A chain drive over a walkway runs in a closed case, split along the line between its two shafts. Each half is a rolled 1.5 mm rim between two flat side walls; this is the left wall, on the rim's edge.

- Datum: the lower shaft's axis, with the upper one 265.6 mm away. The case leans forward 37 degrees from the vertical.
- Rim, inside: radius 51 mm round the lower axis, 53 mm round the upper, joined by a straight flank. Each half stops 0.5 mm from the line between the axes.
- A sprocket hub of 45 mm turns through this wall at the lower axis. Nothing passes through at the upper one.
- The chain runs 7 mm behind the wall. Openings up to 4 mm wide are safe from 2 mm away.
- Wash water must not stand in the case.
- The front and rear halves should take the same wall. 300 a year.

A flat wall with a curved outline is a plain laser cutting. It is 1.5 mm steel like the rim, so the two weld together evenly, and it is painted with its half.

The outline follows the outside of the rim, 52.5 and 54.5 mm in radius, and is cut off 0.5 mm from the centre line. That leaves a 1 mm split between the halves.

Half of a 51 mm hole goes round the hub. The gap is (51 - 45) / 2 = 3 mm, under the 4 mm limit, with the chain 7 mm behind.

A 4 mm drain hole lies 49 mm from the lower axis, set at the angle that puts it directly under the shaft in the front half, the lowest point of the leaning case. Its lower edge is 49 + 2 = 51 mm below the axis and so meets the rim's inside; with the hole at 47 mm, water would stand 2 mm deep. Only 52.5 - 51 = 1.5 mm of wall is left outside the hole, so the weld to the rim must keep clear of it. The rear half uses the same cutting turned over; there the hole sits higher and does nothing.

The model, in CadQuery:

```python
"""Travel guard left cheek. The origin is on the lower shaft's axis, X runs up the leaning case to the upper one, and Y points away from the split."""

from math import acos, cos, sin, sqrt
import cadquery as cq

TRUSS_Z = 1900
VENT_D = 4  # the drain hole
BLOCK_H = 36.5
LINE_Y = 160
SHAFT_Z = TRUSS_Z - BLOCK_H
SPROCKET_HUB_D = 45
GUARD_T = 1.5
MOTOR_H = 120
SHIM = (100, 30, 2)  # more shims lift a gearmotor, which tensions its chain
BED_Z = TRUSS_Z + 52
MOTOR_Z = BED_Z + SHIM[2] + MOTOR_H
MOTOR_Y = 3
CASE_RADII = (51, 53)
CASE_SPLIT = 1
CASE_GAP = 3
CASE_LIFT = 6  # shims may lift a gearmotor this far: the gap round its sprocket's hub stays within 2 to 8


def case_run():
    """From the lower shaft to the gearmotor's, when that stands half way up its lift."""
    run = cq.Vector(0, MOTOR_Y - LINE_Y, MOTOR_Z - SHAFT_Z)
    return run + run.normalized() * (CASE_LIFT / 2)


def half_case(wall=0):
    """The room in one half of a case, or with a wall its outline."""
    length = case_run().Length
    low_r, high_r = (radius + wall for radius in CASE_RADII)
    lean = acos((low_r - high_r) / length)  # the way in which the straight part of a rim faces
    edge_y = CASE_SPLIT / 2
    return (
        cq.Workplane("XY")
        .moveTo(-sqrt(low_r**2 - edge_y**2), edge_y)
        .threePointArc((-low_r * sqrt(0.5), low_r * sqrt(0.5)), (low_r * cos(lean), low_r * sin(lean)))
        .lineTo(length + high_r * cos(lean), high_r * sin(lean))
        .threePointArc((length + high_r * sqrt(0.5), high_r * sqrt(0.5)), (length + sqrt(high_r**2 - edge_y**2), edge_y))
        .close()
    )


up = case_run().normalized() * (CASE_RADII[0] - VENT_D / 2)

result = (
    half_case(GUARD_T)
    .extrude(GUARD_T / 2, both=True)
    .faces(">Z")
    .workplane(origin=(0, 0, 0))
    .hole(SPROCKET_HUB_D + 2 * CASE_GAP)
    .pushPoints([(-up.z, -up.y)])
    .hole(VENT_D)  # the drain, under the shaft in the front half; its lower edge meets the rim's inside, and the weld keeps clear of it
)
```
